The face of a 2 m snowman needs two blue eyes, alike, that read from across a hall: 60 to 70 mm wide and gently domed. Each sits on a formed plastic head, 2.8 mm thick, whose front is close to a sphere of 380 mm radius. A Ø16 hole, square to the surface, marks each place; the two are 126 mm apart. Behind the wall there is at least 20 mm of free room. Children will pick at the edges, so no gap should show and no corner should invite a fingernail. Outdoors they meet rain, frost and sun. We use 24 a year.

Twenty-four small domes a year don't pay for a mould, so they are sintered in PA12, filled and painted blue with a UV-proof clear coat.

The dome is 64 mm across and 12 mm high, with a rim that rises steeply and then rounds over, so a fingernail finds no thin lip. Its back is hollowed to the head's 380 mm radius. Over 32 mm that surface falls away by 32² / 760 = 1.3 mm, which a flat back would leave as an open gap all round. The hollow closes it, and gives the adhesive an even layer.

A Ø15.8 peg in the middle finds the Ø16 hole and sets the place. It reaches 9 mm below the surface, 6 mm past the wall, and has a 0.8 mm chamfer to start it. The eye is round, so it needs no mark for which way up it goes.

CAD program (FreeCAD, mm):

```python
"""Eye."""

import FreeCAD as App
import Part
from FreeCAD import Vector

GLUE = 0.1  # bond lines are drawn this thin; the shop dresses each to 0.5 or more for a gap-filling adhesive
PEG_D, PEG_L = 16, 9  # pegs of buttons, eyes and nose
HEAD_R = 338
HEAD_DEPTH = 0.89
EYE_D = 64
EYE_H = 12


def dome(d, h, base):
    """A low dome with a rounded rim, standing on z = base."""
    rim, top = Vector(d / 2, 0, base), Vector(0, 0, h)
    curve = Part.BSplineCurve()
    curve.interpolate(
        Points=[rim, Vector(0.42 * d, 0, base + 0.5 * (h - base)), top],
        InitialTangent=Vector(-0.3, 0, 1),
        FinalTangent=Vector(-1, 0, 0),
    )
    lines = Part.makePolygon([top, Vector(0, 0, base), rim])
    profile = Part.Face(Part.Wire([curve.toShape()] + lines.Edges))
    return profile.revolve(Vector(0, 0, 0), Vector(0, 0, 1), 360)


def peg(top):
    """A peg with a lead-in, from PEG_L under the skin up to top."""
    pin = Part.makeCylinder(PEG_D / 2 - GLUE, PEG_L + top, Vector(0, 0, -PEG_L))
    lead_in = [e for e in pin.Edges if e.BoundBox.ZMax < -PEG_L + 0.01]
    return pin.makeChamfer(0.8, lead_in)


head_r = HEAD_R / HEAD_DEPTH
head = Part.makeSphere(head_r, Vector(0, 0, GLUE - head_r), Vector(0, 1, 0))
eye = dome(EYE_D, EYE_H, -2).cut(head)
eye = eye.fuse(peg(2)).removeSplitter()

result = eye
Part.show(result)
```
